- Job: close the rear of a servo motor's barrel, hold the shaft's fixed bearing, and carry the brake and the rear housing.
- Datum: the joint face on the barrel, z positive to the rear; y up.
- Barrel: bore 96 for a 6 mm spigot, M5 threads at (±49, ±25.5), dowel at (0, 52); the joint is sealed.
- Bearing: 35 across, z -14.9 to 1; thrust 740 N both ways, 810 N radial. A 0.3 mm shim lies ahead of it.
- Brake: seats at z 3, four M4 on a 73 circle from 22.5°; its 35 mm pilot enters the bearing's seat by 2.
- Rear housing: joint at z 12, spigot 90 x 6, four M4 on a 77 circle at 45°, dowel at (0, -48.5).
- End turns and leads: outside a 55 circle, reaching z -8.8.
- A plug must pass, 33.5 from the shaft at 170°: its body is 24 x 13, and ears and a latch, 6 wide at the middle of its sides, make it 28 x 16 overall.
- 3,000 a year.

The bearing's seat has to run true to both spigot fits, so the A356 gravity casting is turned on both sides. The bearing reaches 15 mm ahead of the joint, so it sits in a boss 48 across that fits inside the end turns and leaves 6.5 mm of wall round the seat.

A lip 3 mm thick, bored 30, takes forward thrust through the shim. Rearward thrust goes into the brake's pilot, so the seat runs straight out to the brake's face at z 3. The rear housing's recess ends on the same face. Ahead of it 9 mm of metal remains for the M4 threads.

The M5 screws lie 55 mm from the shaft, too near a round rim. A flat lug on each side, 110 over both and 62 high, carries them. The plug gets a milled window of 30 x 17. The front spigot has an O-ring groove.

CAD program (build123d, mm):

```python
"""Intermediate plate. Z = 0 is the joint face on the barrel.

Names that end in _X are places along the shaft, measured from the motor's mounting face, which lies 86 ahead of the joint face.
"""

from functools import cache
from math import cos, radians, sin, tan
from build123d import *

CLEAR = {3: 3.4, 4: 4.5, 5: 5.5, 8: 9}
LEAD_IN = 0.5
SPIGOT_PLAY = 0.06
GROOVE_W = 2
GROOVE_DEPTH = 1.2
DOWEL_D = 3
DOWEL_DEPTH = 4
DRAFT = 1.5
PLATE_X = 86
COLLAR_D, LUG_W, LUG_H, LUG_ROUND = 113, 110, 62, 2
TIE_W = 98
TIE_H = 51
SPIGOT_D, SPIGOT_L = 96, 6
HOUSING_DOWEL = (0, 52)
REAR_BEARING = (15, 35, 15.9, 21.4)  # 3202, fixed; its two rows hold the rotor within 0.03 each way under the pinion's thrust of 740 N
HUB_X = 87  # the fixed bearing's rear face
REAR_BEARING_X = HUB_X - REAR_BEARING[2]
SEAT_OVER = 0.01  # the bearing's seat is an H7 bore, drawn inside its tolerance
SHIM_T = 0.3
LIP_X = REAR_BEARING_X - SHIM_T
PLATE_RIM_X, REAR_X = 93, 98
BRAKE_PILOT = 2  # the brake's pilot enters the bearing's seat
BRAKE_X = HUB_X + BRAKE_PILOT
PLATE_BOSS_D, PLATE_LIP_D, PLATE_LIP_T = 48, 30, 3
REAR_SPIGOT_D = 90
REAR_DOWEL = (0, -48.5)
LEAD_ANGLE, LEAD_CORNER = 170, 3.2
WINDOW = (25, 42, 30)  # in the plate, from and to a radius, and wide: the power plug passes through it
BRAKE_CIRCLE, BRAKE_ANGLE = 73, 22.5
REAR_D = 104
REAR_CIRCLE = 77
TIES = [(i * TIE_W / 2, j * TIE_H / 2) for i in (-1, 1) for j in (-1, 1)]


def polar(radius, angle):
    return radius * cos(radians(angle)), radius * sin(radians(angle))


def circle_of(diameter, count, first):
    return [polar(diameter / 2, first + k * 360 / count) for k in range(count)]


BRAKE_SCREWS = circle_of(BRAKE_CIRCLE, 4, BRAKE_ANGLE)
REAR_SCREWS = circle_of(REAR_CIRCLE, 4, 45)


def lead_way(inner, outer, width):
    with BuildSketch() as way:
        with Locations(polar((inner + outer) / 2, LEAD_ANGLE)):
            RectangleRounded(outer - inner, width, LEAD_CORNER, rotation=LEAD_ANGLE)
    return way.sketch


def level(z):
    return Plane.XY.offset(z)


def half_section(points):
    """A half section to revolve about Z. Points are (diameter, z) or (diameter, z, corner radius)."""
    with BuildSketch(Plane.XZ) as section:
        Polygon(*[(p[0] / 2, p[1]) for p in points], align=None)
        for d, z, radius in (p for p in points if len(p) == 3):
            fillet(section.vertices().sort_by_distance((d / 2, z, 0))[0], radius)
    return section.sketch


def drilling(d, depth, thread=None, thread_depth=0):
    """What a drill takes out below z = 0, with its point; a thread is plain, at its major diameter."""
    mouth = [(thread, 0), (thread, -thread_depth), (d, -thread_depth)] if thread else [(d, 0)]
    with BuildPart() as hole:
        revolve(half_section([(0, 0), *mouth, (d, -depth), (0, -depth - d / 2 * tan(radians(20)))]), Axis.Z)
    return hole.part


def spigot_section(d, z, length):
    """A spigot that points to -Z from the face at z, with its lead-in and O-ring groove, from its tip to the face."""
    fit, floor, mid = d - SPIGOT_PLAY, d - 2 * GROOVE_DEPTH, z - length / 2
    return [(fit - 2 * LEAD_IN, z - length), (fit, z - length + LEAD_IN), (fit, mid - GROOVE_W / 2), (floor, mid - GROOVE_W / 2),
            (floor, mid + GROOVE_W / 2), (fit, mid + GROOVE_W / 2), (fit, z)]


def plate_rim(front=0, back=REAR_X - PLATE_X):
    """The plate's outside as cast: a bevelled rim and a flat lug on each side."""
    lean = 2 * tan(radians(DRAFT))
    rim, thick = PLATE_RIM_X - PLATE_X, REAR_X - PLATE_X
    with BuildPart() as plate:
        revolve(half_section([(0, front), (COLLAR_D - front * lean, front), (COLLAR_D - rim * lean, rim), (REAR_D, thick),
                              *([(REAR_D - 2 * (back - thick), back)] if back > thick else []), (0, back)]), Axis.Z)
        with BuildSketch(level(front)):
            RectangleRounded(LUG_W - front * lean, LUG_H - front * lean, LUG_ROUND)
        extrude(amount=back - front, taper=DRAFT)
        with BuildSketch(Plane.XZ):
            Polygon(*[(side * (LUG_W - z * lean) / 2, z) for side, z in ((1, front), (1, back), (-1, back), (-1, front))], align=None)
        extrude(amount=COLLAR_D, both=True, mode=Mode.INTERSECT)
    return plate.part


def plate_bore():
    """The plate's inside from its rear face: the rear housing's pilot, the brake's face and the fixed bearing's seat."""
    back, face, lip, seat = REAR_X - PLATE_X, BRAKE_X - PLATE_X, LIP_X - PLATE_X, REAR_BEARING[1] + SEAT_OVER
    return [(REAR_SPIGOT_D + 1.2, back), (REAR_SPIGOT_D, back - 1.2), (REAR_SPIGOT_D, face), (seat + 2 * LEAD_IN, face), (seat, face - LEAD_IN),
            (seat, lip), (PLATE_LIP_D, lip), (PLATE_LIP_D, lip - PLATE_LIP_T)]


def plate_front():
    """The plate's front from the bearing boss to the joint face."""
    tip = LIP_X - PLATE_X - PLATE_LIP_T
    return [(PLATE_BOSS_D - 2, tip), (PLATE_BOSS_D, tip + 1), (PLATE_BOSS_D, -SPIGOT_L), *spigot_section(SPIGOT_D, 0, SPIGOT_L)]


@cache
def make_intermediate_plate():
    back = REAR_X - PLATE_X
    with BuildPart() as plate:
        add(plate_rim())
        revolve(half_section([(0, plate_front()[0][1]), *plate_front(), (0, 0)]), Axis.Z)
        revolve(half_section([(0, back), *plate_bore(), (0, plate_bore()[-1][1])]), Axis.Z, mode=Mode.SUBTRACT)
        for d, places in ((CLEAR[5], TIES), (4, BRAKE_SCREWS), (4, REAR_SCREWS)):
            with Locations(*places):
                Hole(d / 2)
        extrude(lead_way(*WINDOW), amount=back, both=True, mode=Mode.SUBTRACT)
        with Locations(Location((*HOUSING_DOWEL, 0), (180, 0, 0)), (*REAR_DOWEL, back)):
            add(drilling(DOWEL_D - 0.02, DOWEL_DEPTH + 1.5), mode=Mode.SUBTRACT)
    return plate.part


result = make_intermediate_plate()
```
